A vacuum reactor is pumped through one connection in its rear panel: a standard flange outside, a thin pipe inside.
- Datum: the panel's outer face. The panel is 3 mm steel with a 15.5 mm hole.
- Outside: a KF16 flange to ISO 2861, for a pump of 20 l/min. Fingers must be able to close its clamp between flange and panel.
- Inside: a 6.35 mm tube with a 4.55 mm bore, square to the panel, ending 9 mm in from the datum; twin ferrules and a 7/16-20 nut.
- The instrument's deck valves use an M15 x 1 nut, 3 mm high. Use it here too.
- It must be possible to hold the port still while nuts are tightened inside.
- Vacuum down to 0.1 mbar, with ethanol vapour and argon.
- Build rate: 30 a year.

Flange, panel neck and tube fitting are one turned piece of 304, so no joint inside the port can leak. At 30 a year, turning it from bar also saves a weld and its leak test.

The flange follows the standard: 30 mm across, a 3 mm rim, a back sloped at 15° and a recess of 17.2 x 2.5 mm for the centring ring. Its face stands 30 mm off the panel. That leaves a 20 mm tube, about 20 mm long, behind the flange for clamp and fingers.

A 24 mm collar bears on the panel round the hole. Its two flats, 22 mm apart, take a spanner while the nuts are tightened. The M15 x 1 neck reaches 7 mm in, 4 mm past the panel, which is enough for the 3 mm nut and the thread's chamfer.

The bore is 16 mm at the flange and narrows to 4.8 mm. That is still wider than the pipe's 4.55 mm, so the port isn't the narrowest place in the line.

CAD program (CadQuery, mm):

```python
"""Pump port."""

from math import radians, tan
import cadquery as cq

FINE_EDGE = 0.2
EDGE = 0.3
THREAD_LEAD = 0.7
TUBE_SOCKET = 6.4
FIT_THREAD = 11.11
FIT_BORE = 4.8
FIT_END, CONE_START, CONE_ANGLE = 7.8, 5.2, 20
NECK_THREAD = 15
KF_D, KF_RIM, KF_ANGLE, KF_RECESS_D, KF_RECESS, KF_TUBE, KF_BORE, KF_BORE_DEPTH = 30, 3, 15, 17.2, 2.5, 20, 16, 22
KF_FACE = 30
KF_COLLAR_D = 24
KF_COLLAR_AF = 22
KF_COLLAR_T = 5
KF_NECK = 7
KF_IN = 9
DRILL_POINT = 0.3  # height of a 118 degree point, in diameters


def turned(plane, *corners):
    """A piece turned about the plane's y axis, from its (r, y) section."""
    return cq.Workplane(plane).polyline(corners).close().revolve(360, (0, 0), (0, 1))


def bar(d, z0, z1):
    """A round length along z."""
    return cq.Workplane("XY", origin=(0, 0, z0)).circle(d / 2).extrude(z1 - z0)


def downward(z):
    """The section plane whose y axis starts at a height and runs down."""
    return cq.Plane(origin=(0, 0, z), xDir=(1, 0, 0), normal=(0, 1, 0))


def fitting_end(plane, root):
    """The threaded end of a fitting round a tube's end; root: where it leaves the body."""
    r = FIT_THREAD / 2
    return turned(plane, (0, root), (r - 0.85, root), (r - 0.85, root + 2), (r, root + 2.85), (r, FIT_END - 0.8),
                  (r - 0.8, FIT_END), (0, FIT_END))


def fitting_socket(plane):
    """The tube's socket and the ferrule's cone."""
    r = TUBE_SOCKET / 2
    return turned(plane, (0, 0), (r, 0), (r, CONE_START),
                  (r + (FIT_END - CONE_START) * tan(radians(CONE_ANGLE)), FIT_END), (0, FIT_END))


# KF16 flange outside, 1/4 inch tube fitting inside
back = KF_FACE - KF_RIM - (KF_D - KF_TUBE) / 2 * tan(radians(KF_ANGLE))
flange = (
    turned(cq.Plane.named("XZ"), (0, 0), (KF_TUBE / 2, 0), (KF_TUBE / 2, back), (KF_D / 2, KF_FACE - KF_RIM),
           (KF_D / 2, KF_FACE), (0, KF_FACE))
    .cut(bar(KF_RECESS_D, KF_FACE - KF_RECESS, KF_FACE))
    .faces(">Z").edges().chamfer(FINE_EDGE)
)
neck = bar(NECK_THREAD, -KF_NECK, KF_COLLAR_T).faces("<Z").edges().chamfer(THREAD_LEAD)

# the collar, with two spanner flats
collar = (
    bar(KF_COLLAR_D, 0, KF_COLLAR_T)
    .edges("%CIRCLE").chamfer(EDGE)
    .intersect(cq.Workplane("XY").box(2 * KF_COLLAR_D, KF_COLLAR_AF, 4 * KF_COLLAR_T))
)

# what the drill takes out, point included
bore = turned(downward(KF_FACE), (0, 0), (KF_BORE / 2, 0), (KF_BORE / 2, KF_BORE_DEPTH),
              (0, KF_BORE_DEPTH + DRILL_POINT * KF_BORE))

result = (
    flange
    .union(neck)
    .union(collar)
    .union(fitting_end(downward(-KF_IN), KF_NECK - KF_IN))
    .cut(bore)
    .cut(bar(FIT_BORE, -KF_IN, KF_FACE))
    .cut(fitting_socket(downward(-KF_IN)))
)
```
